- Magnetic core and spacer at the centre of a prosthetic knee's fluid brake.
- It stands between two steel side plates. Their seats are flat and must be held 23.11 mm apart, which sets the gaps in the brake. Each plate has a 9 mm hole in its centre and at least 5 mm of depth there.
- An M6 bolt along the axis clamps plates and core together.
- Round it, inside a sleeve of 29.8 mm bore, lies the coil: a bobbin wall of 0.5 mm and 2.65 mm of winding, with a little clearance on both sides.
- It carries 0.56 mWb of useful flux and about a tenth more in leakage.
- Dry inside; no relative motion.
- 500 a year.

Flux and copper compete for the same 29.8 mm. Winding, bobbin and clearances take 3.4 mm a side, which leaves a core 23 mm across. Less the 6.4 mm bolt hole that is 383 mm² of steel, and 0.62 mWb through it gives 1.6 T. Mild steel still carries that well, though there is little to spare. It is cheap and turns easily.

The body is 23.11 mm long between square shoulders. The plates close on these, metal on metal, so the bolt's pull doesn't change the brake's gaps, and the flux crosses there without an air gap.

At each end a spigot of 8.96 mm, 3 mm long, centres the plate in its 9 mm hole. Its end has a 0.4 mm chamfer as a lead-in. All diameters share one axis, so the whole part is a lathe job.

With a plain corner at each spigot's foot, the plates don't reach the shoulders, for a turning tool leaves a radius there. With a radius of 0.2 mm, the sharp edge of the plate's hole, which has only 0.02 mm of room round the spigot, rides up on it and stops 0.11 mm short: an air gap at both ends, and over 0.2 mm too much between the plates. So each spigot has a neck at its foot, 1 mm wide and 0.3 mm deep. The same radius at the bottom of the neck stays 0.1 mm clear of the hole's edge. That leaves 0.98 mm of wall round the bolt hole and 1.6 mm of the spigot's length at full diameter, enough for a spigot that only centres.

The part in build123d (millimetres):

```python
"""Core."""

from build123d import *

RUN = 0.04
LEAD = 0.4  # lead-in chamfers
BLADES = 65
BLADE_T = 0.2
BLADE_GAP = 0.032
STACK = BLADES * BLADE_T + (BLADES + 1) * BLADE_GAP
SEAT_DEEP = 4
CORE_D = 23
CORE_L = STACK + 2 * SEAT_DEEP
CORE_PIN = (9, 3)
CORE_NECK = (1, 0.3)  # width and depth at each spigot's foot, so that the plates reach the shoulders
TIE_HOLE = 6.4


def lathe_section(*points):
    """Half a turned section through points (r, z); three numbers (r, z, radius) reach that point by an arc."""
    with BuildSketch(Plane.XZ) as sketch:
        with BuildLine():
            for a, b in zip(points, points[1:] + points[:1]):
                RadiusArc(a[:2], b[:2], b[2]) if len(b) > 2 else Line(a[:2], b)
        make_face()
    return sketch.sketch


def core_section():
    r, pin, end = CORE_D / 2, (CORE_PIN[0] - RUN) / 2, CORE_L / 2 + CORE_PIN[1]
    neck, far = pin - CORE_NECK[1], CORE_L / 2 + CORE_NECK[0]
    half = [(r, CORE_L / 2), (neck, CORE_L / 2), (neck, far), (pin, far), (pin, end - LEAD), (pin - LEAD, end), (TIE_HOLE / 2, end)]
    return *[(a, -z) for a, z in half[::-1]], *half


with BuildPart() as part:
    revolve(lathe_section(*core_section()), Axis.Z)

result = part.part
```
